This shaft joins the motor's rotor to the first gear in a knee brace's drive. It turns at up to 1,000 rpm and carries 2.5 N m at peak, in a warm, sealed drum.

Heights are from the lower bearing's lower face:

- two ball bearings, 10 × 15 × 4 mm, at 0 to 4 and 10.7 to 14.7;
- the rotor's disc, 1.6 mm thick with an 11.4 mm bore, underside at 5.0, fitted from above;
- the pinion's 5.02 mm shank, entering from below up to 6.7;
- a 6 × 2.5 mm sensor magnet, its outer face at 14.7.

The lower bearing fixes the shaft endwise. The upper one must leave 0.2 mm for heat and tolerances. Plan for 4,000 a year.

All its neighbours share one axis, so both journals and the bore are turned in one chucking. 7075 keeps the rotor light and is strong enough: the 9.98 mm journal with its 5 mm bore sees only about 14 MPa at 2.5 N m.

A 12.8 mm collar, 1 mm thick, separates the lower bearing from the disc and locates both. The disc's seat is 11.43 mm and knurled, so the disc is pressed on with 0.03 mm of interference. Above it the neck drops to 10.8 mm, which lets the disc pass, and ends 0.2 mm short of the upper bearing.

Both journals are 0.02 mm under the bearings' bore. That is room for retaining compound at the lower one and a sliding fit at the upper one, where hard anodising resists wear. The 5 mm bore grips the pinion and opens to a 6.06 mm pocket for the magnet.

The model, in FreeCAD:

```python
"""Rotor shaft. The lower bearing's lower face is at z = 22.3. The disc's seat is knurled. The lower bearing is bonded on and locates the shaft, and the upper journal slides in its own."""

import FreeCAD as App
import Part
from FreeCAD import Vector

ROTOR_BEARING, ROTOR_Z = (10, 15, 4), (22.3, 33)  # 6700
SUN_SHANK = 5
DISC_Z = (27.3, 28.9)
DISC_SEAT_R = 5.7
PRESS, BOND, LEAD, FLOAT = 0.015, 0.01, 0.3, 0.2  # on a radius: interference, and room for retaining compound; lead-in chamfer; end play at the upper rotor bearing


def turn(profile):
    """Revolves (radius, z) about Z."""
    points = [Vector(x, 0, z) for x, z in profile]
    face = Part.Face(Part.makePolygon(points + points[:1]))
    return face.revolve(Vector(0, 0, 0), Vector(0, 0, 1), 360)


SMALL_JOURNAL_R = ROTOR_BEARING[0] / 2 - BOND
ROTOR_TOP = [z + ROTOR_BEARING[2] for z in ROTOR_Z]
COLLAR_R, SHAFT_FOOT, SEAT_TOP, NECK, MAGNET = 6.4, ROTOR_Z[0] - 0.5, DISC_Z[1] + 0.3, (5.4, ROTOR_Z[1] - FLOAT), (6, 2.5)

r, seat, top = SMALL_JOURNAL_R, DISC_SEAT_R + PRESS, ROTOR_TOP[1]
result = turn([(SUN_SHANK / 2 + LEAD, SHAFT_FOOT), (r - LEAD, SHAFT_FOOT), (r, SHAFT_FOOT + LEAD), (r, ROTOR_TOP[0]), (COLLAR_R, ROTOR_TOP[0]), (COLLAR_R, DISC_Z[0]), (seat, DISC_Z[0]),
               (seat, SEAT_TOP - LEAD), (NECK[0], SEAT_TOP), NECK, (r, NECK[1]), (r, top - LEAD), (r - LEAD, top), (MAGNET[0] / 2 + 0.03, top),
               (MAGNET[0] / 2 + 0.03, top - MAGNET[1]), (SUN_SHANK / 2, top - MAGNET[1]), (SUN_SHANK / 2, SHAFT_FOOT + LEAD)])

Part.show(result)
```
